- Design the front panel of an indoor bench controller, 100 a year. It holds a display, six keys and a laser lamp, and braces the case frame.
- Frame opening 320 × 129.2 mm, seat 2.5 mm deep, M2.5 threads at (±157, ±61.2). Datum: centre, x to the right seen from inside.
- Display: visible area 77 × 32.5 mm at (67.5, -22); M3 screws ±47 and ±22 mm from there. Its frame starts 3 mm behind the panel's outer face.
- Key caps, 12.3 × 18.7 mm, at y = -28.5 and x = -29.5, -46.9, -64.3, -84, -101.4 and -118.8. They move 0.8 mm straight in.
- Lamp: 5 mm, at (-15, -28.5).
- Key board: M3 screws at x = -110, -74 and -30, y = -11.5 and -45.5.
- Both boards sit 10 mm behind the outer face.
- Earth wire inside, at (146, -15).
- A bonded film covers the outer face, which must be flat.

The outer face must stay flat under a film, yet two boards and an earth wire hang behind it. Pressed fasteners in a flat sheet do this without screw heads under the film. The panel is laser cut from 5052-H32, then its small and press-fit holes are drilled and it is anodised.

- **Thickness:** 2.5 mm fills the frame's seat flush and leaves 0.5 mm before the display's frame.
- **Outline:** 319.7 × 128.4 mm leaves 0.15 mm at each side and 0.4 mm above and below. Four 2.7 mm corner holes take the M2.5 screws.
- **Board mounts:** ten 4.2 mm holes take M3 standoffs, pressed in flush from the front, where the film hides them. A 4 mm hole takes the earth stud the same way.
- **Key openings:** 13.3 × 19.7 mm gives each cap 0.5 mm all round, so it does not rub. At the 17.4 mm pitch, 4.1 mm of metal remains between openings.
- **Lamp hole:** 5.6 mm, 0.3 mm clear all round, because the lamp is positioned by its board and not by the panel.

The part in FreeCAD (millimetres):

```python
"""Front panel."""

import FreeCAD as App
import Part
from FreeCAD import Vector

M3_PRESS = 4.2
PANEL_W, PANEL_H, PANEL_T, PANEL_HOLE = 319.7, 128.4, 2.5, 2.7  # IEC 60297-3, 3U x 63 HP
SCREW_X, SCREW_Z = 157, 61.2
PANEL_SCREWS = [(x, z) for x in (-SCREW_X, SCREW_X) for z in (-SCREW_Z, SCREW_Z)]
WINDOW_AT, WINDOW = (67.5, -22), (77, 32.5)
LCD_SCREWS = [(x, z) for x in (-47, 47) for z in (-22, 22)]
KEY_Z = -28.5
KEY_PITCH = 17.4
KEY_CAP = (12.3, 18.7)
KEY_GAP = 0.5
KEYS = [(first - k * KEY_PITCH, KEY_Z) for first in (-29.5, -84) for k in range(3)]
LAMP_AT = (-15, KEY_Z)
LAMP_HOLE = 5.6
PANEL_BOARD_SCREWS = [(x, KEY_Z + z) for x in (-110, -74, -30) for z in (-17, 17)]
FRONT_STUD = (146, -15)
STUD_D = 4


def about(centre, places):
    return [(centre[0] + x, centre[1] + y) for x, y in places]


FRONT_POSTS = about(WINDOW_AT, LCD_SCREWS) + PANEL_BOARD_SCREWS
FRONT_DRILLED = {PANEL_HOLE: PANEL_SCREWS, M3_PRESS: FRONT_POSTS, STUD_D: [FRONT_STUD]}


def rounded_opening(centre, size, radius):
    corner = Vector(centre[0] - size[0] / 2, centre[1] - size[1] / 2, -1)
    box = Part.makeBox(size[0], size[1], PANEL_T + 2, corner)
    upright = [e for e in box.Edges if e.BoundBox.ZLength > 1]
    return box.makeFillet(radius, upright)


def round_hole(centre, d):
    return Part.makeCylinder(d / 2, PANEL_T + 2, Vector(centre[0], centre[1], -1))


def front_panel_blank():
    panel = Part.makeBox(PANEL_W, PANEL_H, PANEL_T, Vector(-PANEL_W / 2, -PANEL_H / 2, 0))
    openings = [rounded_opening(WINDOW_AT, WINDOW, 0.5)]
    key_size = [size + 2 * KEY_GAP for size in KEY_CAP]
    openings += [rounded_opening(at, key_size, 0.5) for at in KEYS]
    openings.append(round_hole(LAMP_AT, LAMP_HOLE))
    return panel.cut(openings)


blank = front_panel_blank()
holes = [round_hole(at, d) for d, places in FRONT_DRILLED.items() for at in places]

result = blank.cut(holes)
Part.show(result)
```
